Inside a robot's elbow joint, this part covers the encoder board and guides cables out of the hollow shaft. Datum: the board's top face, on the axis.

- Board 88 across, on three M3 standoffs, 74 circle, at 0°, 120° and 240°.
- The motor's back is at z −36.6. A 46 mm magnet ring turns up to z 7.5.
- Cables leave the shaft's 27 mm bore at z 7, through a 26.6 mm lip on the magnet ring that covers the shaft's end, and twist ±270°; no edge may chafe them.
- Board sockets, 12 high, at x −36: 7 × 9 at y 5 and −5, 7 × 7 at y −14.
- A gauge plug, 4 × 8, at radius 31.5, 78°.
- A power socket snaps into a 2 mm wall by a 6 × 4 peg at radius 36, 300°.
- Motor leads, 9 wide together, rise at radius 47.5, 255°.
- A casting with a 106 mm bore slides over it at assembly.
- 20 a year.

Thin walls, posts, a flared mouth and odd openings in one piece suit nylon powder printing in PA12. A mould wouldn't pay at 20 a year.

The cap is 104 mm across, so the casting passes with 1 mm all round. With 2 mm walls there are 6 mm left beside the board. The skirt ends 0.5 mm short of the motor, so the three screws clamp posts, board and standoffs, and not the skirt.

The posts are 8.4 mm high. That puts the roof's underside 0.9 mm above the turning ring, and the sockets just through the roof.

The cables pass a 26.6 mm throat, as wide as the ring's lip and slightly narrower than the shaft's bore, so they can't reach the shaft's edge and meet no step after the lip. The throat's lower edge has a 0.4 mm radius, because the twisting cables would rub on a square one. The throat rises 3 mm above the roof and flares with a 4.5 mm radius. A 10 mm slot runs the full height for the motor leads, and is open to the side, so the cap drops over leads that are already in place.

The model, in build123d:

```python
"""Motor cap 40. Here z = 0 is the face of the link that the joint drives; the board's top face lies at z = 178.6."""

import math
from types import SimpleNamespace
from build123d import *

CLEAR = {2.5: 2.9, 3: 3.4, 4: 4.5, 5: 5.5, 6: 6.6, 8: 9, 10: 11, 12: 13.5}
BOND = 0.06
BOARD_THICKNESS, STANDOFF_HEIGHT, RING_HEIGHT, RING_GAP, ENCODER_SOCKET, GAUGE_PLUG = 1.6, 15, 5, 2, (7, 9, 12), (4.5, 9)
BATTERY_SOCKET, BATTERY_SOCKET_AT = (7, 7, 12), -14
LARGE_KIT = SimpleNamespace(name="large", screw=3, lead=5, lead_hole=6, lead_gap=1, socket=(30, 14, 10), waves=4)
LARGE_BOARD = SimpleNamespace(name="large", kit=LARGE_KIT, d=88, bore=38, circle=74, motor_ring=60, output_ring=46, poles=40, socket_at=36, bus=(5, -5))  # poles: of each ring; bus: the sockets in and out
STANDOFF_ANGLE = 0
GAUGE_ANGLE = 78
POWER_ANGLE = 300


def ball_bearing(name, bore, d, width, grams):
    land = min(4, round((d - bore) / 3, 1))  # the face of each ring, on the diameter
    return SimpleNamespace(**locals())


def drive_size(**sizes):
    """One size of joint drive. Heights run along the axis, from the face of the link that it drives against into the link that houses it."""
    s = SimpleNamespace(**sizes)
    s.z_ring = s.sensor_height + s.hat
    s.z_spline = s.z_ring + s.ring_height + s.ring_step
    s.z_shield = s.z_spline + s.spline_height
    s.z_flange = s.z_shield + s.shield
    s.z_seat = s.z_flange + s.flange
    s.z_web = s.z_seat + s.bulkhead
    s.z_front = s.z_flange - 4
    s.z_stator = s.z_flange + 8
    s.z_rear = s.z_stator + s.stator_length + 3
    s.z_back = s.z_rear + BEARING_WIDTH + 3
    s.z_brake = s.z_back + s.brake_height
    s.z_end = s.z_brake + 0.5 + HUB_SEAT
    s.z_board = s.z_brake + STANDOFF_HEIGHT
    s.z_cap = s.z_board + BOARD_THICKNESS + CAP_ROOM + CAP_WALL
    s.z_output = s.z_board + BOARD_THICKNESS + RING_GAP
    s.z_tube = s.z_output + RING_HEIGHT
    s.throat = s.tube[0] - 2 * s.tube[1] - 0.4  # at both ends of the cable tube, so that no line touches its edges
    s.kit = s.board.kit
    s.slab = 2 * s.hub_screw[0]
    s.stator_seat = s.stator + BOND
    s.flat = s.shaft / 2 - 1 - round(s.shaft / 30, 1)  # from the axis
    s.spoke_circle = (s.hub + s.recess) / 2
    s.z_plate = s.hub_height + PLATE_GAP
    s.spline_ring = s.flex + 3
    return s


BEARING_WIDTH = 7
CAP_WALL = 2
CAP_ROOM = 8.4
PLATE_GAP = 0.5
BRAKE_WIRE = 2
HUB_SEAT = 6
TRUMPET = 5
THROAT_EDGE = 0.4  # radius of the throat's lower edge; the flare above leaves 0.5 for it
SOCKET_PEG = (6, 4)
SIZE_40 = drive_size(
    name="40", ratio=160, d=170, outer_circle=158, outer_screw=(6, 45), outer_screws=12, race=136, inner=134, inner_circle=120, flex=102, hat_bore=144,
    hat=4, ring_height=26, ring_step=3, spline_height=16, inner_thread=18, motor_screw=(6, 40), link_screw=(6, 55), bulkhead=12, seam=26,
    sensor_height=20, hub=102, hub_height=16, hub_circle=84, hub_screw=(8, 25), recess=138, pilot=48, dowel=(6, 16), lead=6,
    spoke=(16, 5), spoke_root=3.5, cord=1.5, shield=4, flange=8, housing=106, stator=94, stator_bore=60, stator_length=48, shaft=40, shaft_bore=32, bearing=ball_bearing("6808", 40, 52, BEARING_WIDTH, 33),
    tube=(30, 1.5), tube_bearing=ball_bearing("6706", 30, 37, 4, 8), tube_seal=(37, 4), lead_angle=255,
    brake=84, brake_height=20, brake_circle=72, brake_screw=(4, 25), board=LARGE_BOARD, cap=104, motor_torque=4.6, brake_torque=5, amps=(4.5, 9),
    grams=dict(flexspline=320, outer=1520, inner=1300, spline=700, generator=600, stator=1420, rotor=330, brake=570, disc=27, hub=18))


def circle(diameter, count, start=0):
    """Points evenly round a bolt circle."""
    return on_circle(diameter, [start + 360 * k / count for k in range(count)])


def on_circle(diameter, angles):
    return [(diameter / 2 * math.cos(math.radians(a)), diameter / 2 * math.sin(math.radians(a))) for a in angles]


def half_section(profile):
    """The sketch of a round piece, from (diameter, z) points."""
    return Face(Wire.make_polygon([(d / 2, 0, z) for d, z in profile]))


def holes(diameter, z0, z1, spots=((0, 0),), at=Plane.XY, mode=Mode.SUBTRACT):
    """Round holes from z0 to z1 in the frame at."""
    add([Solid.make_cylinder(diameter / 2, abs(z1 - z0), Plane(at.location * Pos(x, y, min(z0, z1)))) for x, y in spots], mode=mode)


def bosses(diameter, z0, z1, spots=((0, 0),), at=Plane.XY):
    holes(diameter, z0, z1, spots, at, Mode.ADD)


def lead_circle(s):
    """The stator's sleeved leads leave the motor's back beside brake and board."""
    return max(s.brake, s.board.d) + s.kit.lead_hole + s.kit.lead_gap


def board_sockets(board):
    """Each as (piece, sizes, y), in a row on the board's -x side."""
    return [("Encoder socket", ENCODER_SOCKET, y) for y in board.bus] + [("Battery socket", BATTERY_SOCKET, BATTERY_SOCKET_AT)] * (board is LARGE_BOARD)


def encoder_cover(s, d, foot):
    """The lines bend over its trumpet, which stands still with them; the motor's leads rise in the slot."""
    spots, under, mouth = circle(s.board.circle, 3, STANDOFF_ANGLE), s.z_cap - CAP_WALL, s.z_cap - CAP_WALL + TRUMPET
    with BuildPart() as cap:
        revolve(half_section([(d - 2 * CAP_WALL, foot), (d, foot), (d, s.z_cap - 1), (d - 2, s.z_cap), (s.throat + 2 * TRUMPET + 1, s.z_cap), (s.throat + 2 * TRUMPET + 1, mouth),
                              (s.throat, mouth), (s.throat, under), (d - 2 * CAP_WALL, under)]), Axis.Z)
        fillet(cap.edges().group_by(Axis.Z)[-1].sort_by(SortBy.RADIUS)[0], TRUMPET - 0.5)
        fillet(cap.edges().sort_by_distance((-s.throat / 2, 0, under))[0], THROAT_EDGE)  # the lines twist against it
        bosses(s.kit.screw + 3, s.z_board + BOARD_THICKNESS, under, spots)
        holes(CLEAR[s.kit.screw], s.z_board, s.z_cap, spots)
        with BuildSketch(Plane.XY.offset(s.z_cap)):
            for _, (length, width, _), y in board_sockets(s.board):
                with Locations((-s.board.socket_at, y)):
                    Rectangle(length + 1, width + 2)
            with PolarLocations((s.board.d + s.board.bore) / 4, 1, GAUGE_ANGLE):
                Rectangle(*GAUGE_PLUG)
            with PolarLocations(s.board.socket_at, 1, POWER_ANGLE):
                Rectangle(SOCKET_PEG[1] + 0.4, SOCKET_PEG[0] + 0.4)
        extrude(amount=-CAP_WALL, mode=Mode.SUBTRACT)
        with BuildSketch(Plane.XY.offset(foot)):
            with PolarLocations((lead_circle(s) - s.kit.lead_hole) / 2, 1, s.lead_angle):
                Rectangle(d / 4, s.kit.lead + 2 * BRAKE_WIRE + 1, align=(Align.MIN, Align.CENTER))
        extrude(amount=s.z_cap - foot, mode=Mode.SUBTRACT)
    return cap.part


s = SIZE_40

result = encoder_cover(s, s.cap, s.z_back + 0.5)
```
